- Lower plate of a small robot's body. It rests on two rubber-sprung axles and carries the deck above. Datum: its centre, x across, y along.
- Deck standoffs, 4.5 mm hexagon with M2.5 threads, stand on top at (±18.5, ±88) and (±36.5, ±8).
- Eight rubber balls below at (±20, ±48) and (±20, ±72), and two above at (0, ±60), button into 9 mm holes in 1.5 mm sheet.
- Axle standoffs, 5.2 mm over corners, pass at (±30.5, ±58) and (±34, ±79). They move with the axles, which yaw 2° about (0, ±60) in normal use.
- Turning shaft ends, level with the plate, reach in to x = ±32 at y = ±66.5. Motor tails begin at y = ±13.3, outside x = ±41.
- Load: 11.4 N from the deck, spread over the eight lower balls.
- Indoors, dry. 2,000 a year.

The balls' necks settle the thickness: 1.5 mm. I laser-cut it from 5052-H32, then tumble and anodise it.

The shaft ends set the width. At 60 mm the edge stays 2 mm clear of them. Only at the middle does the plate widen to 80 mm, in ears for the standoffs at x = ±36.5. The ears end at y = ±11.5, short of the motor tails.

The standoffs at (±30.5, ±58) fall on the edge, so each gets a notch of 5 mm radius. That leaves 2.4 mm all round, or 4.5° of yaw. The nose tapers past the outer pair.

Long openings save mass. The narrowest sections leave 18 mm, as at y = ±48 between the window and two ball holes, and just past the ears between the window and two slots. At worst the middle standoffs take the whole load, 5.7 N at each end, and the balls bear it at y = ±60 on average. At the ears' ends, y = ±11.5, that bends the plate with 5.7 × 48.5 = 276 N·mm. On 6.75 mm³ that is 41 MPa, far below yield.

CAD program (CadQuery, mm):

```python
"""Inner plate."""

import math

import cadquery as cq

SHEET = 1.5
M25_HOLE = 2.7
NOSE_POST = (18.5, 88)
WAIST_POST = (36.5, 8)
INNER_POST = (30.5, 58)
BALL_X = 20
BALL_ROWS = (48, 72)
REBOUND_Y = sum(BALL_ROWS) / 2
BALL_HOLE = 9
PLATE_R = 2
NOSE_Y = 93
INNER_X = 30
WAIST_X, WAIST_Y = 40, 11.5  # the ears end short of the motors' tails, which swing as a carrier yaws
POST_NOTCH_R = 5
INNER_NOSE_X, INNER_SHOULDER = 22, 76
WINDOW_R = 4
INNER_WINDOWS = [(0, 0, 24, 102), (0, 78.5, 22, 21)]
INNER_SLOTS = [(16.5, REBOUND_Y, 11, 8), (21, 0, 9, 44)]


def pair(x, y):
    return [(-x, y), (x, y)]


def four(x, y):
    return pair(x, -y) + pair(x, y)


def openings(plate, windows, slots, places):
    for x, y, width, length in windows:
        window = (
            cq.Workplane("XY")
            .pushPoints(list(set(places(x, y))))
            .rect(width, length)
            .extrude(SHEET)
            .edges("|Z")
            .fillet(WINDOW_R)
        )
        plate = plate.cut(window)
    for x, y, width, length in slots:
        slot = (
            cq.Workplane("XY")
            .pushPoints(list(set(places(x, y))))
            .slot2D(max(width, length), min(width, length), 90 * (length > width))
            .extrude(SHEET)
        )
        plate = plate.cut(slot)
    return plate


def inner_plate():
    post_x, post_y = INNER_POST
    notch = math.sqrt(POST_NOTCH_R**2 - (post_x - INNER_X) ** 2)  # half the notch's mouth
    plate = (
        cq.Workplane("XY")
        .moveTo(0, -NOSE_Y)
        .lineTo(INNER_NOSE_X, -NOSE_Y)
        .lineTo(INNER_X, -INNER_SHOULDER)
        # room for the carriers' standoffs
        .lineTo(INNER_X, -post_y - notch)
        .threePointArc((post_x - POST_NOTCH_R, -post_y), (INNER_X, -post_y + notch))
        .lineTo(INNER_X, -WAIST_Y)
        .lineTo(WAIST_X, -WAIST_Y)
        .lineTo(WAIST_X, WAIST_Y)
        .lineTo(INNER_X, WAIST_Y)
        .lineTo(INNER_X, post_y - notch)
        .threePointArc((post_x - POST_NOTCH_R, post_y), (INNER_X, post_y + notch))
        .lineTo(INNER_X, INNER_SHOULDER)
        .lineTo(INNER_NOSE_X, NOSE_Y)
        .lineTo(0, NOSE_Y)
        .close()
        .extrude(SHEET)
        .edges("|Z and (not <X)")
        .fillet(PLATE_R)
        .mirror("YZ", union=True)
    )
    posts = (
        cq.Workplane("XY")
        .pushPoints(four(*NOSE_POST) + four(*WAIST_POST))
        .circle(M25_HOLE / 2)
        .extrude(SHEET)
    )
    balls = (
        cq.Workplane("XY")
        .pushPoints([p for y in BALL_ROWS for p in four(BALL_X, y)] + [(0, -REBOUND_Y), (0, REBOUND_Y)])
        .circle(BALL_HOLE / 2)
        .extrude(SHEET)
    )
    return openings(plate.cut(posts).cut(balls), INNER_WINDOWS, INNER_SLOTS, four)


result = inner_plate()
```
